This houses the pivot of a limit switch's lever and bolts to the switch housing in any of four positions, 90 degrees apart, sealed to IP67.

Datum: crossing of the shaft's axis (z, lever up) and the plunger's axis (x, toward the housing). The housing's face is at x = 10.05, with M3 threads at y, z = ±10, their mouths bored 3.2 x 1.8 deep, and an O-ring groove between radii 10.05 and 11.95.

The shaft runs in a bush 8 x 12 x 16 from z = 6.5, under a seal 8 x 14 x 4; its 3 mm tip ends at z = -11.6. Two cams and a spring sweep 7.2 mm round it, and enter from the housing side. Each cam's back must stop at x = 0, one over y 4.9 to 6.6 and z 4.6 to 6.3, the other at minus both, under 90 N. A pointer turns at z = 27, its tabs outside a 17.2 mm circle.

At 200,000 a year, and with a chamber, a boss and stops in one piece, this is an aluminium die casting, bored afterwards where things run or seal.

The body is 26.3 square. Its chamber opens at 20.1 mm, wide enough to pass the cams, and its edge meets the groove's inner wall, so the face still covers the O-ring. Two M3 screws use one diagonal. On the other, cast pegs 3.1 across and 1.6 long enter the bored mouths of the unused threads, so location costs no extra parts and works in all four positions.

Two corner blocks are cast with 0.3 mm of stock and faced to x = 0 by a 10 mm cutter, because they set the lever's centre. 90 N on nearly 3 mm2 is about 30 MPa.

The boss, 17.1 across, rises to z = 26.5 inside the pointer's tabs and carries marks to set the dog by. Bush and seal seats are bored from its top, and a blind 3.1 hole takes the shaft's tip.

The model, in build123d:

```python
"""Head."""

from math import radians, tan
from build123d import *

LENGTH = 68
SHAFT_X = -44.05
HEAD_W, HEAD_END, HEAD_FACE = 26.3, -15.2, -LENGTH / 2 - SHAFT_X
BOSS_D, BOSS_TOP, TICK_L = 17.1, 26.5, 7.5
HEAD_SCREW, HEAD_SEAT = 10, -12.2
PEG_D = 3.1
PEG_L = 1.6
CHAMBER_D, CHAMBER_END, CHAMBER_DRAFT = 20.1, -11.5, 2.1
SEAL_D = 14
SEAL_H = 4
BUSH_D = 12
BUSH_L = 16
SEAL_Z = BOSS_TOP - SEAL_H
BUSH_Z = SEAL_Z - BUSH_L
STOP_Y, STOP_Z, STOP_CUT, STOP_CUT_D = 4.9, 4.6, 3.4, 10  # the cams rest on two corner blocks, which a cutter faces
TIP_D = 3
TIP_END = -11.6
FLOAT = 0.2
CAM_TOP = BUSH_Z - FLOAT
UP = (Align.CENTER, Align.CENTER, Align.MIN)


def diagonal(distance):
    return [(-distance, -distance), (distance, distance)]


def make_head_casting():
    with BuildPart(mode=Mode.PRIVATE) as chamber:
        with BuildSketch(Plane.XZ):
            Polygon((HEAD_FACE, 0), (HEAD_FACE, CHAMBER_D / 2), (CHAMBER_END, CHAMBER_D / 2 - (HEAD_FACE - CHAMBER_END) * tan(radians(CHAMBER_DRAFT))), (CHAMBER_END, 0), align=None)
        revolve(axis=Axis.X)
        fillet(chamber.edges().filter_by(GeomType.CIRCLE).sort_by(Axis.X)[0], 1.5)
        with BuildSketch(Plane.YZ.offset(0.3)):  # stop blocks, with stock on their faces
            with Locations((STOP_Y + 4, STOP_Z + 4), (-STOP_Y - 4, -STOP_Z - 4)):
                RectangleRounded(8, 8, 0.5)
        extrude(amount=HEAD_END, taper=-CHAMBER_DRAFT, mode=Mode.SUBTRACT)
    with BuildPart() as head:
        for end in (HEAD_END, HEAD_FACE):
            with BuildSketch(Plane.YZ):
                RectangleRounded(HEAD_W, HEAD_W, 3)
            extrude(amount=end, taper=1.5)
        fillet(head.edges().group_by(Axis.X)[0], 1.5)
        with BuildSketch(Plane.XZ):
            with BuildLine():
                FilletPolyline((BOSS_D / 2 - 0.4, BOSS_TOP), (BOSS_D / 2, HEAD_W / 2), (BOSS_D / 2 + 1.3, HEAD_W / 2 - 0.6), radius=1.2)
                Polyline((BOSS_D / 2 + 1.3, HEAD_W / 2 - 0.6), (0, HEAD_W / 2 - 0.6), (0, BOSS_TOP), (BOSS_D / 2 - 0.4, BOSS_TOP))
            make_face()
        revolve(axis=Axis.Z)
        with BuildSketch(Plane.XY.offset(BOSS_TOP)):  # ticks to set the dog by
            for angle in (-67.5, -112.5, 67.5, 112.5):
                with PolarLocations(BOSS_D / 2, 1, angle):
                    Rectangle(1.3, 0.9)
        extrude(amount=-TICK_L, taper=1.8, mode=Mode.SUBTRACT)
        with BuildSketch(Plane.YZ.offset(HEAD_SEAT)):
            with Locations(*diagonal(HEAD_SCREW + 2)):
                RectangleRounded(11.2, 11.2, 3.6)
        extrude(amount=HEAD_END - HEAD_SEAT, taper=-6, mode=Mode.SUBTRACT)
        add(chamber.part, mode=Mode.SUBTRACT)
        with BuildSketch(Plane.YZ.offset(HEAD_FACE)):
            with Locations((-HEAD_SCREW, HEAD_SCREW), (HEAD_SCREW, -HEAD_SCREW)):
                Circle(PEG_D / 2)
        extrude(amount=PEG_L, taper=3)
    return head.part


with BuildPart() as head:
    add(make_head_casting())
    with Locations((0, 0, BOSS_TOP)):
        CounterSinkHole(SEAL_D / 2, SEAL_D / 2 + 0.3, SEAL_H, 60)
        Hole(BUSH_D / 2, BOSS_TOP - CAM_TOP)
    with Locations((0, 0, TIP_END - FLOAT)):  # blind bearing
        Cylinder((TIP_D + 0.1) / 2, 4, align=UP, mode=Mode.SUBTRACT)
    with Locations(Plane.YZ):
        with Locations(*diagonal(STOP_CUT)):
            Cylinder(STOP_CUT_D / 2, HEAD_FACE, align=UP, mode=Mode.SUBTRACT)
        with Locations(*diagonal(HEAD_SCREW)):
            Hole(3.4 / 2)

result = head.part
```
